- Runs in a 50 mm cylinder, is pushed by air at either end, and turns a pinion; it also carries the shock absorbers.
- Datum: the piece's centre, x along the bore, y toward the pinion, z up.
- Pinion: module 1.5, 36 teeth, 20 degrees, centre at y 38. It shows through a window in the bore, 27 mm either side of its axis, which no seal may cross.
- Travel: 43.8 mm either way. End covers lie 134 mm from the pinion's axis.
- Absorbers, one in each end: M20 x 1.5, body 70 mm behind its collar, button 26 in front, stroke 15. They strike pads at y −4, z −2.5.
- For assembly, a 6 mm pin enters from below at x 64.4, y 7.
- Loads: up to 4.7 kN at the teeth and at an absorber, 8 bar.
- 600 a year.

Two absorber bodies end to end set the length. Each needs a well of 11 mm for its head and a hole of 71, so 178 mm leaves 14 between the full-diameter holes. In that length the seal grooves start at x ±80 and stay 80 − 43.8 − 27 = 9 mm off the window.

The teeth take up to 4.7 kN at every stop, so the steel is 42CrMo4, turned from both ends, toothed, induction hardened and ground. The 25 tooth gaps cover the travel and the 25 mm over which the pinion dips into the rack. A flat 140 mm long clears the pinion's tips.

The pads' place, 4 mm away from the teeth, suits the rack as well: a thread on the axis would cut into the tooth roots, and here 3.1 mm remain. The thinnest wall, about 2 mm, is between a well and its seal groove.

The body is 49.6 mm across and never touches the bore. Two PTFE bands, beside the seals, carry the side force.

CAD program (build123d, mm):

```python
"""Rack piston. Along x, the teeth toward +y, the setting hole below."""

import math
from build123d import *

DOWN = (Align.CENTER, Align.CENTER, Align.MAX)
M20_FINE = (20, 1.5, 18.5)
SWING = 180
TRIM = 3  # each stop screw sets its end by this much either way
MODULE, TEETH, PRESSURE_ANGLE, BACKLASH = 1.5, 36, 20, 0.05
PITCH_R = MODULE * TEETH / 2
TIP_R = PITCH_R + MODULE
TOOTH_PITCH = math.pi * MODULE
MM_PER_DEGREE = math.radians(PITCH_R)
STROKE = SWING * MM_PER_DEGREE
BORE_D = 50
BORE_Y = 38
SETTING_X, SETTING_Y, SETTING_D, SETTING_DEPTH = 22, 31, 6, 7  # two pins from below hold the racks at the front stop, teeth upright, while the pinion goes in
RACK_L, RACK_D, RACK_GAPS = 178, BORE_D - 0.4, 25
RACK_FLAT_L = math.ceil(STROKE + 2 * TRIM * MM_PER_DEGREE + 2 * math.sqrt(TIP_R**2 - (BORE_Y - BORE_D / 2) ** 2)) + 1  # clears the pinion at full overtravel
RACK_PITCH_Y = BORE_Y - PITCH_R
BAND_X, BAND_W, BAND_SEAT_D = 72, 5.6, 47
CUP_X = 80
CUP_GROOVE_W = 6
CUP_SEAT_D = 42
WELL_D, WELL_DEPTH = 28.25, 11  # takes the absorber's shim and hexagon, and a socket
WELL_OFFSET, WELL_DROP = 4, 2.5  # away from the teeth, to leave a wall under their roots, and down, to keep the pads off the drive ports
ABSORBER_TAP, ABSORBER_DRILL = 28, 71
RACK_SETTING = (SETTING_X + STROKE / 2, BORE_Y - SETTING_Y)


def facing(point, outward):
    """A place on a face, its z pointing out of the metal."""
    return Location(Plane(origin=point, z_dir=outward))


def from_below(points, z):
    return [facing((x, y, z), (0, 0, -1)) for x, y in points]


def drilled(d, depth, point=140):
    """A drilled hole at each current location; depth is that of the full diameter."""
    Cylinder(d / 2, depth, align=DOWN, mode=Mode.SUBTRACT)
    if point < 180:
        with Locations((0, 0, -depth)):
            Cone(0, d / 2, d / 2 / math.tan(math.radians(point / 2)), align=DOWN, mode=Mode.SUBTRACT)


def tapped(thread, tap_depth, drill_depth, point=140):
    drilled(thread[2], drill_depth, point)
    drilled(thread[0], tap_depth, 180)


def turned(profile, axis=Axis.Z, mode=Mode.ADD):
    """Revolves (radius, place along the axis) points about Z or X."""
    with BuildSketch(Plane.XZ, mode=Mode.PRIVATE) as section:
        Polygon(*(profile if axis == Axis.Z else [(x, r) for r, x in profile]), align=None)
    revolve(section.sketch.faces(), axis, mode=mode)


half, r, slope = RACK_L / 2, RACK_D / 2, math.tan(math.radians(PRESSURE_ANGLE))
head = [(r, BAND_X), (BAND_SEAT_D / 2, BAND_X), (BAND_SEAT_D / 2, BAND_X + BAND_W), (r, BAND_X + BAND_W),
        (r, CUP_X), (CUP_SEAT_D / 2, CUP_X), (CUP_SEAT_D / 2, CUP_X + CUP_GROOVE_W), (r, CUP_X + CUP_GROOVE_W), (r, half - 1), (r - 1, half), (0, half)]
gap = TOOTH_PITCH / 4 + BACKLASH / 2
with BuildPart() as rack:
    turned([(radius, -x) for radius, x in reversed(head)] + head, Axis.X)
    with Locations((0, RACK_PITCH_Y + MODULE, 0)):
        Box(RACK_FLAT_L, BORE_D, BORE_D, align=(Align.CENTER, Align.MIN, Align.CENTER), mode=Mode.SUBTRACT)
    with BuildSketch():
        with Locations((0, RACK_PITCH_Y)):
            with GridLocations(TOOTH_PITCH, 0, RACK_GAPS, 1):
                Polygon(*[(s * (gap + h * slope), h) for s, h in ((-1, -1.25 * MODULE), (1, -1.25 * MODULE), (1, 1.2 * MODULE), (-1, 1.2 * MODULE))], align=None)
    extrude(amount=BORE_D / 2, both=True, mode=Mode.SUBTRACT)
    with Locations(*[facing((s * half, -WELL_OFFSET, -WELL_DROP), (s, 0, 0)) for s in (-1, 1)]):
        drilled(WELL_D, WELL_DEPTH, 180)
        with Locations((0, 0, -WELL_DEPTH)):
            tapped(M20_FINE, ABSORBER_TAP, ABSORBER_DRILL)
    with Locations(*from_below([RACK_SETTING], -r)):
        drilled(SETTING_D, SETTING_DEPTH, 180)

result = rack.part
```
